- What it does: forms the biting jaws and cheeks of a toy bee, round the foot of its head.
- Datum: x = 0 in the middle, front toward -y, z = 0 at the floor.
- It lies between a base plate (top at z = 12.5) and the head's rim (z = 15), which is 66.8 mm wide and runs from y = -72.3 to -18.8. The head is screwed down onto it. The head's moulding gate can leave a stub under the rim at x = 31.8, y = -38.
- The base has two 2.0 mm pegs at x = ±30.8, y = -45, up to z = 14.7.
- A mouthpiece 11.75 mm across passes at the front, centred at z = 19.
- At the rear, a sliding bar 30.8 mm wide comes forward to y = -25.2, above z = 14.2. A post, 7.8 mm across at the jaw's height, stands at y = -15.5.
- The front legs swing forward to y = -23 at x = 33 and to y = -26 at x = 39.
- Push by a child: 5 N at any tip.
- Contrasting colour; 100,000 a year.

The head already presses on the base here, so the jaw can be clamped between them and needs no screws of its own. A flat ring, 2.5 mm thick, fills the gap under the rim. Two 2.1 mm holes take the pegs.

The ring carries two curved mandibles, which reach y = -82, and a cheek guard on each side, which rises to z = 23.8 and out to x = 40. The guards stay 0.4 mm or more off the head, so they don't hold it up. Their rear corners end at y = -24.4, ahead of the legs' swing.

The ring is cut 12.4 mm wide for the mouthpiece, thinned to 1.2 mm under the sliding bar, and cleared round the post. Guards and mandibles are hollow from below, with 1.5 mm outer walls at the guards. Pockets that ended flat at z = 19 would leave the guards' crests about 3.2 mm thick, and solid hooks on the mandibles would be about 3 mm wide and 4.8 mm high, so these visible faces would sink. The pockets' roofs therefore rise with the guards' slopes, about 1.5 mm under them, to z = 21 beside the head. Each mandible's pocket runs on into its hook as a slot about 1 mm wide, up to z = 15.8, between walls of about 1 mm.

One ABS moulding, drafted toward top and bottom, gives all this without slides. It is painted gold as a single piece, so nothing has to be masked against the black head.

The part in FreeCAD (millimetres):

```python
"""Jaw."""

import FreeCAD as App
import Part
from FreeCAD import Vector
from math import copysign, cos, pi, radians, sin, tan

WALL, RIB = 1.5, 1.2
DRAFT = 1.0
RIB_DRAFT = 0.6
BELLY = 11.0
FLOOR = BELLY + WALL
SIDES = (1, -1)
TOWER_D = 7.4
PEG_HOLE = 2.1
THORAX_TOWERS = (-15.5, 25)
JAW_TOP = 15.0
HEAD = [(JAW_TOP, 33.4, -72.3, -18.8), (21, 33.1, -72, -19.1), (27, 32.6, -71.5, -19.4), (32.5, 31.9, -70.9, -19.7), (38, 30.8, -69.8, -20), (43, 29.3, -68, -20.3),
        (48, 27.2, -65.2, -20.7), (52, 24.9, -61.8, -21.4), (55.5, 21.8, -57.8, -22.6), (58.3, 17.8, -53.5, -25.2), (60.3, 13, -48.8, -28.6), (61.4, 8, -44, -32.3)]
HEAD_FULLNESS = (2.6, 3.6)  # front, rear
MOUTH_D = 12.0
MANDIBLE = [(15, -67), (14.8, -76), (10, -79.3), (11.2, -82), (20.3, -76.5), (23, -63)]
MANDIBLE_SHELF = [(11.5, -69), (11.8, -77), (16, -77), (16, -67.5)]
CHEEK_GUARD = [(24, -57), (28.5, -60.5), (40, -48.5), (39, -34), (33.5, -24.8), (27, -27)]
MANDIBLE_TOP, GUARD_STEP, GUARD_SIDE, GUARD_TOP = 17.3, 14.3, 19.8, 23.8
JAW_PEG, HEAD_GATE = (30.8, -45), (31.8, -38)
BAR_HALF = 15.4


def grown(points, by):
    """A polygon moved outward by that much."""
    ring = list(zip(points[-1:] + points[:-1], points, points[1:] + points[:1]))
    turn = copysign(1, sum(p[0] * q[1] - p[1] * q[0] for _, p, q in ring))
    out = []
    for a, p, b in ring:
        m, n = (Vector(v[1] - u[1], u[0] - v[0], 0).normalize() * turn for u, v in ((a, p), (p, b)))
        step = (m + n) * (by / (1 + m.dot(n)))
        out.append((p[0] + step.x, p[1] + step.y))
    return out


def ring_of(points, level):
    corners = [Vector(x, y, level) for x, y in points]
    return Part.Wire([Part.makeLine(p, q) for p, q in zip(corners, corners[1:] + corners[:1])])


def prism(points, base, tip, draft):
    """An outline extruded from one level to another; it narrows toward the tip by the draft."""
    lean = abs(tip - base) * tan(radians(draft))
    return Part.makeLoft([ring_of(points, base), ring_of(grown(points, -lean), tip)], True, True)


def block(xs, ys, zs):
    return Part.makeBox(xs[1] - xs[0], ys[1] - ys[0], zs[1] - zs[0], Vector(xs[0], ys[0], zs[0]))


def post(x, y, base, tip, d):
    """A round post or hole of diameter d."""
    return Part.makeCylinder(d / 2, tip - base, Vector(x, y, base))


def flipped(points, side):
    return [(side * x, y) for x, y in points]


def oval(z, half, front, rear):
    """A level section of the head."""
    points = []
    for k in range(28):
        a = 2 * pi * k / 28
        n = HEAD_FULLNESS[sin(a) > 0]
        r = (abs(cos(a)) ** n + abs(sin(a)) ** n) ** (-1 / n)
        points.append(Vector(half * r * cos(a), (front + rear) / 2 + (rear - front) / 2 * r * sin(a), z))
    curve = Part.BSplineCurve()
    curve.interpolate(Points=points, PeriodicFlag=True, Parameters=[float(k) for k in range(29)])
    curve.setOrigin(22)  # the seam goes to the front, in the mouth
    return Part.Wire([curve.toShape()])


def head_plan(grow, base, tip, draft=0.0):
    _, half, front, rear = HEAD[0]
    steps = ((base, grow), (tip, grow - abs(tip - base) * tan(radians(draft))))
    return Part.makeLoft([oval(z, half + g, front - g, rear + g) for z, g in steps], True, True)


parts = []
pockets = []
for side in SIDES:
    mandible, guard = flipped(MANDIBLE, side), flipped(CHEEK_GUARD, side)
    parts += [prism(mandible, FLOOR, MANDIBLE_TOP, 3), prism(flipped(MANDIBLE_SHELF, side), FLOOR, JAW_TOP - 0.2, 3)]
    ridge = [(side * min(abs(u), 34), min(max(v, -55), -28) + k * 0.1) for k, (u, v) in enumerate(grown(guard, -0.8))]
    parts.append(prism(grown(guard, 0.3), FLOOR, GUARD_STEP, DRAFT))
    parts.append(Part.makeLoft([ring_of(guard, FLOOR), ring_of(grown(guard, -0.3), GUARD_SIDE), ring_of(ridge, GUARD_TOP)], True, True))
    # The guard's pocket follows its slope, so that the crest is no thicker than the walls and doesn't sink
    pockets.append(Part.makeLoft([ring_of(grown(guard, -WALL), FLOOR - 1), ring_of(grown(guard, -WALL - 0.3), GUARD_SIDE - 0.8), ring_of(grown(ridge, -WALL), GUARD_TOP - 0.8)], True, True))
jaw = parts[0].multiFuse(parts[1:])
jaw = jaw.cut(head_plan(0.5, GUARD_TOP + 1, FLOOR - 1, RIB_DRAFT))
jaw = jaw.fuse(head_plan(0.6, FLOOR, JAW_TOP, DRAFT).cut(head_plan(-4.7, FLOOR - 1, JAW_TOP + 1)))
# Pockets from below, pegs' holes, the gap for the mouth and the way for the bars
for side, pocket in zip(SIDES, pockets):
    jaw = jaw.cut(pocket.cut(head_plan(1.7, GUARD_TOP, FLOOR - 2, RIB_DRAFT)))
    # The mandible's pocket runs on into the hook as a slot
    jaw = jaw.cut(prism(flipped([(16.4, -71.5), (16.4, -76.1), (11.4, -79.5), (12, -80.4), (19, -75.5), (20.3, -69.8)], side), FLOOR - 1, MANDIBLE_TOP - WALL, 2))
    jaw = jaw.cut(post(side * JAW_PEG[0], JAW_PEG[1], FLOOR - 1, JAW_TOP + 1, PEG_HOLE))
jaw = jaw.cut(post(0, THORAX_TOWERS[0], FLOOR - 1, JAW_TOP + 1, TOWER_D + 1))  # clears the front tower
jaw = jaw.cut(block((HEAD_GATE[0] - 0.4, HEAD_GATE[0] + 1.6), (HEAD_GATE[1] - 2.6, HEAD_GATE[1] + 2.6), (JAW_TOP - 0.4, JAW_TOP + 0.1)))  # clears the head's gate
jaw = jaw.cut(block((-MOUTH_D / 2 - 0.2, MOUTH_D / 2 + 0.2), (-76, -64), (FLOOR - 1, JAW_TOP + 1)))
jaw = jaw.cut(block((-BAR_HALF - 0.4, BAR_HALF + 0.4), (-26, -15), (FLOOR + RIB, JAW_TOP + 1)))

result = jaw.removeSplitter()
Part.show(result)
```
